The piece joins the two drive modules of a wall crawler and carries its fall-arrest posts. Each module rocks on it.

Datum: x rearward from the pivots' middle, y from the centre, depth below the flat top.
- Pivots: 16 mm pins along x at y ±198, 56 deep, between bush faces 50.2 mm apart. Each pin must stay still in this piece. A flat floor stands 17 mm outboard of each pin; rocking must stop against it at 3°. Its inner corners are rounded 5 mm.
- Posts: feet 66 × 38 mm centred at x −3, y ±127, each with two M12 screws from below at x −24 and 18. An 18 mm drain bore comes down the middle of each foot and must go on through this piece.
- Deck plate on top: M6 screws at x 10, y ±62 and ±92.
- One 14 mm and two 6 mm cables pass along x near the centre. The 14 mm cable is threaded through with its 28 mm plug on.
- A cable clip on M5 at the rear face, y ±141, 40 deep.
- Cable ties with 4 mm pegs at the rear face, y ±123 and ±141, 19 deep.

A fall twists the piece between the posts with 1.8 kN·m. Outdoors; 60 a year; keep it light.

Twist decides the section. A solid 40 × 50 mm bar sees 1.8 kN·m / 17,700 mm³ = 102 MPa of shear, against roughly 138 at yield for 6061-T6. So the beam is milled solid from one block, then anodised.

It widens to 66 mm under the posts to give their feet full support, and the M12 screws pass through 50 mm of metal. The 30 mm cable hole would weaken the middle, so the underside drops 11 mm there, which leaves 15 mm below the hole and 16 above. The hole's rim may still yield locally in a fall and is inspected after one.

Each end is a knuckle 50 mm wide and 36 high. Its square nose reaches 16.1 mm past the pin, so its edge meets the floor at 3°: 16.1 × cos 3° + 18 × sin 3° = 17 mm. The nose's upright corners have a 4 mm radius to clear the rounded floor. A set screw from above holds each pin.

The part in build123d (millimetres):

```python
"""Beam. Solid from knuckle to knuckle, since a fall twists it; the corners of their square noses stop the rocking. Its origin lies 212 ahead of the pivots' middle and 170 below the flat top; X points to the rear, Z up."""

import math
from build123d import *

LEAD = 0.5  # lead-in chamfer
PITCH = {3: 0.5, 4: 0.7, 5: 0.8, 6: 1, 8: 1.25, 12: 1.5, 16: 1.5, 25: 1.5}
CLEAR = {3: 3.4, 4: 4.5, 5: 5.5, 6: 6.6, 8: 9, 12: 13.5, 16: 17}
DRILL_POINT = 140
MODULE_Y = 280  # middle of each drive module; a module's own origin is the middle of its axle
TYRE_R = 165
INSIDE, PLATE_T = 43, 6  # half the room between the side plates
OUTSIDE = INSIDE + PLATE_T
CABLE_HOLE = (252, -18)
PIVOT_X, PIVOT_Y, PIVOT_Z, ROCK = 212, 198, 114, 3
KNUCKLE_W = 50
KNUCKLE_HALF = 18
PIN_D = 16
CLEVIS_H = MODULE_Y - OUTSIDE - PIVOT_Y
CLEVIS_BASE = 16
KNUCKLE_CORNER = 4
KNUCKLE_NOSE = (CLEVIS_H - CLEVIS_BASE - KNUCKLE_HALF * math.sin(math.radians(ROCK))) / math.cos(math.radians(ROCK))
DECK_Z = 175
DECK_T = 5
DECK_SCREWS = [(222, y) for y in (-92, -62, 62, 92)]
BEAM_X, BEAM_W, BEAM_Z, BEAM_HALF = 222, 40, 120, 148
BEAM_TOP = DECK_Z - DECK_T
BEAM_HOLES, BEAM_HOLE_D = [(y, 151) for y in (-141, -123, 123, 141)], 4  # for the pegs of cable ties
BEAM_FLARE, BELLY, BELLY_Z, WAY_Z, WAY_D = (78, 104), (16, 56), 109, 139, 30  # the beam widens under each post, and deepens round the hole for three cables
P_CLIP_Y = 141
P_CLIP_REACH = 17
BAR_X = 209
POST_Y = 127
POST_L = 66
POST_PITCH = 42
POST_BORE = 18
UP = (0, 0, 1)
REAR = (1, 0, 0)
RIGHT = (0, 1, 0)
SIDES = (-1, 1)


def at(point, out=UP, across=None):
    """A place whose Z points along out."""
    return Plane(point, across or (RIGHT if abs(out[0]) > 0.9 else REAR), out).location


def outline(points, plane=Plane.XY):
    """A face through corners (u, v) or (u, v, radius)."""
    face = Face(Wire.make_polygon([(*p[:2], 0) for p in points]))
    for u, v, radius in (p for p in points if len(p) > 2):
        face = face.fillet_2d(radius, [face.vertices().sort_by_distance((u, v, 0))[0]])
    return plane * (face if face.normal_at().Z > 0 else -face)


def half_section(*points):
    """The half section of a turned piece, from corners (diameter, z) or (diameter, z, chamfer)."""
    corners, cut = [Vector(p[0] / 2, p[1]) for p in points], []
    for k, (point, corner) in enumerate(zip(points, corners)):
        sides = (corners[k - 1], corners[(k + 1) % len(corners)])
        cut += [corner + (s - corner).normalized() * point[2] for s in sides] if len(point) > 2 else [corner]
    return outline([(c.X, c.Y) for c in cut], Plane.XZ)


def sink(places, *points):
    """Cuts a turned hollow at each place."""
    with Locations(*places):
        add(Solid.revolve(half_section(*points), 360, Axis.Z), mode=Mode.SUBTRACT)


def drilled(places, d, depth, lead=0.0):
    mouth = [(d + 2 * lead, 0), (d, -lead)] if lead else [(d, 0)]
    sink(places, (0, 0), *mouth, (d, -depth), (0, -depth))


def tapped(places, d, depth, pitch=None):
    """Blind tapped holes, drilled three pitches deeper than the thread."""
    pitch = pitch or PITCH[d]
    core, floor = round(d - pitch + 0.01, 1), depth + 3 * pitch
    point = core / 2 / math.tan(math.radians(DRILL_POINT / 2))
    sink(places, (0, 0), (d, 0), (d, -depth), (core, -depth), (core, -floor), (0, -floor - point))


POST_SCREWS = [(BAR_X + s * POST_PITCH / 2, t * POST_Y) for t in SIDES for s in SIDES]
P_CLIP_AT = (BEAM_X + BEAM_W / 2, TYRE_R + CABLE_HOLE[1] - P_CLIP_REACH)  # its screw

front, rear, nose = BAR_X - POST_L / 2, BEAM_X + BEAM_W / 2, PIVOT_Y + KNUCKLE_NOSE
low, high, near, far = PIVOT_Z - KNUCKLE_HALF, PIVOT_Z + KNUCKLE_HALF, PIVOT_X - KNUCKLE_W / 2, PIVOT_X + KNUCKLE_W / 2
plan = [(rear, BEAM_HALF, 10), (far, BEAM_HALF + 12, 11), (far, nose, KNUCKLE_CORNER), (near, nose, KNUCKLE_CORNER), (near, BEAM_HALF + 14, 11), (front, BEAM_HALF, 3), (front, BEAM_FLARE[1], 6), (rear - BEAM_W, BEAM_FLARE[0], 30)]
face = [(BELLY[0], BELLY_Z, 30), (BELLY[1], BEAM_Z, 60), (BEAM_HALF, BEAM_Z, 15), (PIVOT_Y - 14, low, 15), (nose, low), (nose, high), (PIVOT_Y - 18, high, 15), (BEAM_HALF, BEAM_TOP - 12, 11), (BEAM_HALF, BEAM_TOP)]
with BuildPart() as beam:
    extrude(outline(plan + [(p[0], -p[1], *p[2:]) for p in plan[::-1]], Plane.XY.offset(low)), BEAM_TOP - low)
    extrude(outline(face + [(-p[0], *p[1:]) for p in face[::-1]], Plane.YZ.offset(front)), POST_L, dir=REAR, mode=Mode.INTERSECT)
    drilled([at((rear, 0, WAY_Z), REAR)], WAY_D, BEAM_W, 1)
    drilled([at((far, s * PIVOT_Y, PIVOT_Z), REAR) for s in SIDES], PIN_D, KNUCKLE_W, LEAD)
    drilled([at((PIVOT_X, s * PIVOT_Y, high)) for s in SIDES], 6, KNUCKLE_HALF)
    drilled([at((x, y, BEAM_TOP)) for x, y in POST_SCREWS], CLEAR[12], BEAM_TOP - BEAM_Z)
    drilled([at((BAR_X, s * POST_Y, BEAM_TOP)) for s in SIDES], POST_BORE, BEAM_TOP - BEAM_Z)
    tapped([at((x, y, BEAM_TOP)) for x, y in DECK_SCREWS], 6, 13)
    drilled([at((rear, y, z), REAR) for y, z in BEAM_HOLES], BEAM_HOLE_D, BEAM_HOLE_D)
    tapped([at((rear, s * P_CLIP_Y, P_CLIP_AT[1]), REAR) for s in SIDES], 5, 10)

result = beam.part
```
